Where a drone's landing skid slides over its leg, two M5 bolts, 20 mm apart one above the other, clamp the joint, and a hard landing puts about 310 N through it. The skid there is a hollow aluminium profile 42 mm wide, with five ribs 2.4 mm wide at 9.9 mm pitch on each broad face and a wall of only 1.2 mm between them; the bolts lie on the middle rib, whose holes cut it through. Something must carry the 9.5 mm bolt heads on one face and the nuts on the other, within the straight length from 29 mm below the lower bolt to 13 mm above the upper one; 1,600 are needed a year.

A bolt head of 9.5 mm can't reach the ribs next to the middle one, so by itself it would bear on the stumps beside its own hole. A flat plate under both heads bridges the grooves. At 26 mm wide it covers the middle rib and one on each side, whose outer edges are 22.2 mm apart.

One plate serves both bolts: it is 40 mm long with two 5.5 mm holes 20 mm apart, so it can't turn as the nuts are tightened, and it ends 3 mm below the top of the profile. I cut it by laser from 1.5 mm 5052-H32, then tumble it so that no sharp edge is left near hands, and anodise it against the wet. It is symmetrical and fits either face either way up.

CAD program (build123d, mm):

```python
"""Skid pad."""

from build123d import *

CLEAR = {3: 3.4, 4: 4.5, 5: 5.5}       # clearance holes
PLUG_CORNER = 2
SKID_BOLTS, SKID_PAD, SKID_PAD_T = (97, 117), (26, 40), 1.5


def make_flat(size, thick, corner, holes, hole_d):
    with BuildPart() as flat:
        with BuildSketch():
            RectangleRounded(*size, corner)
            with Locations(*holes):
                Circle(hole_d / 2, mode=Mode.SUBTRACT)
        extrude(amount=thick)
    return flat.part


half = (SKID_BOLTS[1] - SKID_BOLTS[0]) / 2

result = make_flat(SKID_PAD, SKID_PAD_T, PLUG_CORNER, [(0, half), (0, -half)], CLEAR[5])
```
